On a chain wrench this piece bites the canister, 60 to 160 mm in diameter, and is the fulcrum for the head. It turns on a coiled pin, nominally 6 mm but up to 6.4 mm, between cheeks 24.5 mm apart. Measured from that pin's axis, the chain's first pin, 3.28 mm thick, lies 50 mm away. The chain's end link has two outer plates 18.8 mm apart inside and a 1.6 mm plate in the middle, all 8.2 mm deep, and must fold 105° to either side. A spring leg of 0.9 mm wire bears on the 6 mm pin at mid-width. A pawl hub of 4.2 mm radius sits 11.7 mm from the pin's axis. The pawl also has an ear, whose tip of 1.2 mm radius is centred 8.2 mm from that axis. The head, with the pawl on it, rocks through 163.5° on this piece, which must stop against the pawl at both ends. The chain pulls with up to 5 kN, as much as 20° off the line between the pins. The works needs 20,000 a year, for oily use.

Teeth, arm and hub share one outline along the pins, so the jaw is investment cast in 42CrMo4, then drilled, slit, hardened and chromed. Two coarse teeth, 16.7 mm apart at their tips, settle on any diameter in the range. Their tips have a 1 mm radius, small enough to press into a can yet not a feather edge in the casting.

The arm is about 8 mm thick and 22 mm wide. If only the inner tooth bites, the sideways part of the pull, 1.7 kN acting 33 mm beyond it, bends the arm to about 240 MPa. Beyond 43 mm it narrows to lugs 18.4 mm wide that fit inside the end link, with a 1.8 mm slit for the middle plate. A second slit through the hub admits the spring leg. Both are too narrow and deep to cast, so they are sawn. Bosses 23.9 mm long centre the jaw between the cheeks, and the 6.5 mm bore turns freely on the largest pin. The head's rock ends where the arm's back meets the pawl's hub and, folded in, where a lobe on the jaw's hub meets the pawl's ear.

The model, in CadQuery:

```python
"""Jaw."""

from math import acos, atan2, cos, degrees, radians, sin
import cadquery as cq

GAP = 24.5
JAW_PIN_D = 6
PIVOT_PLAY = 0.5
BOSS_D, BOSS_L = 9.5, GAP - 0.6  # bosses centre the jaw between the cheeks
JAW_L = 50
JAW_W = 22
JAW_T = 8.5
JAW_EDGE = 0.6
ARC_AT, ARM_ROOT, LOBE_AT, LOBE_R = cq.Vector(29, -76.5), [(0, 0), (0, -7.2)], cq.Vector(0.5, -8), 3
TEETH, FLANKS, TOOTH_H, ROOT_R = [(17, -8), (33.5, -5.5)], (50, 145), 7, 1
LUGS_W, ANCHOR_HOLE, SLIT_W = 18.4, 3.5, 1.8  # the lugs stand in for a pair of 06B-2 inner links
STEP_X, HUB_SLIT_X, LUG_SLIT_X = 43, 9, 41.5
HUB_R = 6


def polar(length, angle):
    return cq.Vector(length * cos(radians(angle)), length * sin(radians(angle)))


def heading(vector):
    return degrees(atan2(vector.y, vector.x))


def sharp(part, selector=None):
    """The edges at which two faces meet at an angle."""
    faces = [(f, f.Edges()) for f in part.faces().vals()]

    def is_sharp(edge):
        middle = edge.positionAt(0.5)
        n = [f.normalAt(middle) for f, edges in faces if any(edge.isSame(e) for e in edges)]
        return len(n) == 2 and degrees(n[0].getAngle(n[1])) > 5

    return part.edges(selector).filter(is_sharp)


def horn(radius, tip, tip_radius):
    """A round hub, drawn out along its tangents to a smaller round."""
    spread = degrees(acos((radius - tip_radius) / tip.Length))
    left, right = heading(tip) + spread, heading(tip) - spread
    start = polar(radius, right)
    tip_left = tip + polar(tip_radius, left)
    return (
        cq.Workplane("XY")
        .moveTo(start.x, start.y)
        .threePointArc(polar(radius, heading(tip) + 180), polar(radius, left))
        .lineTo(tip_left.x, tip_left.y)
        .threePointArc(tip + polar(tip_radius, heading(tip)), tip + polar(tip_radius, right))
        .close()
        .extrude(JAW_W)
    )


def arm():
    end_at = cq.Vector(JAW_L, 0)
    angle = heading(end_at - ARC_AT)
    ends = [end_at + polar(JAW_T / 2, angle), end_at + polar(JAW_T / 2, angle - 180)]
    roots = [cq.Vector(*root) for root in ARM_ROOT]
    outline = cq.Wire.assembleEdges([
        cq.Edge.makeThreePointArc(ends[0], end_at + polar(JAW_T / 2, angle - 90), ends[1]),
        cq.Edge.makeTangentArc(ends[1], polar(1, angle + 90), roots[1]),
        cq.Edge.makeLine(roots[1], roots[0]),
        cq.Edge.makeTangentArc(ends[0], polar(1, angle + 90), roots[0]),
    ])
    return cq.Workplane(obj=outline).toPending().extrude(JAW_W)


def tooth(tip):
    turn = heading(tip - ARC_AT) - 90
    corners = [tip + polar(TOOTH_H / sin(radians(flank)), flank + turn) for flank in FLANKS]
    return cq.Workplane("XY").polyline([tip, *corners]).close().extrude(JAW_W)


def jaw_casting():
    casting = arm().union(horn(HUB_R, LOBE_AT, LOBE_R))
    for tip in TEETH:
        casting = casting.union(tooth(cq.Vector(*tip)))
    casting = casting.translate((0, 0, -JAW_W / 2))
    casting = sharp(casting, "|Z").fillet(ROOT_R)  # tooth tips and roots alike

    steps = (
        cq.Workplane("XY")
        .pushPoints([(STEP_X + JAW_L / 2, 0, side * (LUGS_W + JAW_W) / 2) for side in (1, -1)])
        .box(JAW_L, JAW_L, JAW_W)
    )
    casting = casting.cut(steps)
    casting = sharp(casting).fillet(JAW_EDGE)

    bosses = cq.Workplane("XY", origin=(0, 0, -BOSS_L / 2)).circle(BOSS_D / 2).extrude(BOSS_L)
    return casting.union(bosses)


# for the spring's leg and the middle plate
slits = (
    cq.Workplane("XY")
    .pushPoints([(HUB_SLIT_X - JAW_L / 2, 0), (LUG_SLIT_X + JAW_L / 2, 0)])
    .box(JAW_L, JAW_L, SLIT_W)
)

result = (
    jaw_casting()
    .cut(slits)
    .pushPoints([(0, 0)])
    .circle((JAW_PIN_D + PIVOT_PLAY) / 2)
    .cutThruAll()
    .pushPoints([(JAW_L, 0)])
    .circle(ANCHOR_HOLE / 2)
    .cutThruAll()
)
```
